A sweeping brush under a floor robot is driven by a belt pulley above. This spindle joins them through a plastic tower. Heights are from the lower mouth of the tower's bore.

- Bore: 34 mm long, tapering from 5.05 mm at the mouth to 4.34 mm at the top.
- Pulley: from 34.3 to 39.9 mm up. Its hole is 3.36 mm round with two flats 2.56 mm apart.
- Brush hub: its top is 1.7 mm down. It has a hexagonal socket, tapering from 3.95 mm across flats at the top to 3.8 mm at the bottom, and opening into a wider hole, 5.1 mm across, 9.1 mm down.
- Torque 4 mN m at 156 rpm; light side pull from the belt.
- The pulley is fitted once, by hand. The user pulls the brush off with 10 to 20 N.
- The spindle enters from below and must not rise through the tower.
- Dust and hair; greased once.
- 400,000 a year.

Both ends need barbs and slits, which would call for slides in an upright mould. I mould the spindle lying down, so every one of them draws straight. Acetal suits the springing ends and the running fit.

The shank tapers with the bore, from 4.8 to 4.1 mm, and so keeps 0.25 mm of play all the way. Two narrow flats hold the parting line off the bearing surface, and two long grooves core out the thick middle.

An 8 mm collar below the mouth stops the spindle from rising. At the top, a split end with two flats takes the pulley's torque, and barbs hold the pulley with 0.1 mm of play. At the bottom, a 3.8 mm hexagon drives the brush. It is split too, and its barbs catch where the socket widens. Their sloped backs should let go at about 13 N, to be tested.

The part in FreeCAD (millimetres):

```python
"""Brush spindle, upright, with the lower mouth of the tower's bore at z = 14. Both ends are split and barbed: the pulley snaps on over two flats, and the hub over a hexagon, which lets go at a pull of 13 N."""

import math
import FreeCAD as App
import Part
from FreeCAD import Vector

CENTRE = Vector(0, 0, 0)
UP = Vector(0, 0, 1)


def lean(height, degrees):
    return height * math.tan(math.radians(degrees))


DRAFT = 0.6
END_PLAY = 0.3
THRUST_PLAY = 0.1
BARB = 0.3
RECESS_Z = 14
TOWER_Z = 48
BELT_Z = 52
PULLEY_W = 3.8
SPINDLE_D, SPINDLE_HEX, COLLAR_D, COLLAR_Z, HUB_STEP_Z = 4.8, 3.8, 8, 12.3, 4.9
SPINDLE_END_D, SPINDLE_FLATS = 3.2, 2.4


def drafted(flats, z0, z1, angle=DRAFT):
    """The hexagon at z0, drawn out to z1 and narrowing on the way."""
    end_flats = flats - 2 * lean(abs(z1 - z0), angle)
    return Part.makeLoft([hexagon(flats, z0), hexagon(end_flats, z1)], True, True)


def turned(profile):
    """Revolves a profile of (r, z) corners about the upright axis."""
    return outline(profile).revolve(CENTRE, UP, 360)


def paired(profile, width):
    """A profile and its mirror image about the upright axis, each drawn out to a width."""
    half = outline(profile, -width / 2).extrude(Vector(0, width, 0))
    return Part.makeCompound([half, half.mirror(CENTRE, Vector(1, 0, 0))])


def outline(corners, y=0):
    points = [Vector(x, y, z) for x, z in corners]
    return Part.Face(Part.makePolygon(points + points[:1]))


def oblong(width, depth, z0, z1):
    return Part.makeBox(width, depth, z1 - z0, Vector(-width / 2, -depth / 2, z0))


def hexagon(flats, z):
    radius = flats / 2 / math.cos(math.radians(30))
    angles = [math.radians(30 + 60 * i) for i in range(6)]
    points = [Vector(radius * math.cos(a), radius * math.sin(a), z) for a in angles]
    return Part.makePolygon(points + points[:1])


collar_top, shoulder_z, barb_z = RECESS_Z - END_PLAY, TOWER_Z + END_PLAY, BELT_Z + PULLEY_W / 2 + THRUST_PLAY
r, top_r, barb_r = SPINDLE_D / 2, SPINDLE_D / 2 - lean(shoulder_z - collar_top, DRAFT), SPINDLE_END_D / 2 + BARB + 0.1
flat, end_z = SPINDLE_HEX / 2 - lean(COLLAR_Z - HUB_STEP_Z, DRAFT), HUB_STEP_Z - 2

spindle = turned([(0, COLLAR_Z), (r, COLLAR_Z), (COLLAR_D / 2, COLLAR_Z + 0.05), (COLLAR_D / 2, collar_top - 0.05), (r, collar_top), (top_r, shoulder_z), (0, shoulder_z)])
# Two narrow flats keep the parting line off the bearings, and two grooves core the shank between them
spindle = spindle.cut(paired([(r - 0.1, collar_top), (r + 1, collar_top), (r + 1, shoulder_z), (top_r - 0.1, shoulder_z)], SPINDLE_D))
grooves = paired([(0.7, RECESS_Z + 4), (r, RECESS_Z + 3.8), (r, TOWER_Z - 5.8), (0.7, TOWER_Z - 6)], 1.8)
spindle = spindle.cut(grooves.rotated(CENTRE, UP, 90))

# The quarter turn puts the seam where the flats cut it away
pulley_end = turned([(0, shoulder_z), (SPINDLE_END_D / 2, shoulder_z), (SPINDLE_END_D / 2, barb_z), (barb_r, barb_z),
                     (barb_r, barb_z + 0.4), (barb_r - 0.6, barb_z + 1.6), (0, barb_z + 1.6)]).rotated(CENTRE, UP, 90)
pulley_end = pulley_end.common(oblong(2 * SPINDLE_D, SPINDLE_FLATS, shoulder_z, barb_z + 2))

hub_end = drafted(SPINDLE_HEX, COLLAR_Z, end_z)
hub_barbs = paired([(flat - 0.5, HUB_STEP_Z), (flat, HUB_STEP_Z), (flat + BARB + 0.1, HUB_STEP_Z - 0.4), (flat + BARB + 0.1, HUB_STEP_Z - 0.7),
                    (flat - 0.3, end_z - 0.6), (flat - 0.9, end_z - 0.6)], 2)

spindle = spindle.fuse(pulley_end).fuse(hub_end).fuse(hub_barbs)
spindle = spindle.cut(oblong(1.2, COLLAR_D, end_z - 1, COLLAR_Z - 0.6))
spindle = spindle.cut(oblong(1, COLLAR_D, shoulder_z - 2, barb_z + 2))

result = spindle.removeSplitter()
Part.show(result)
```
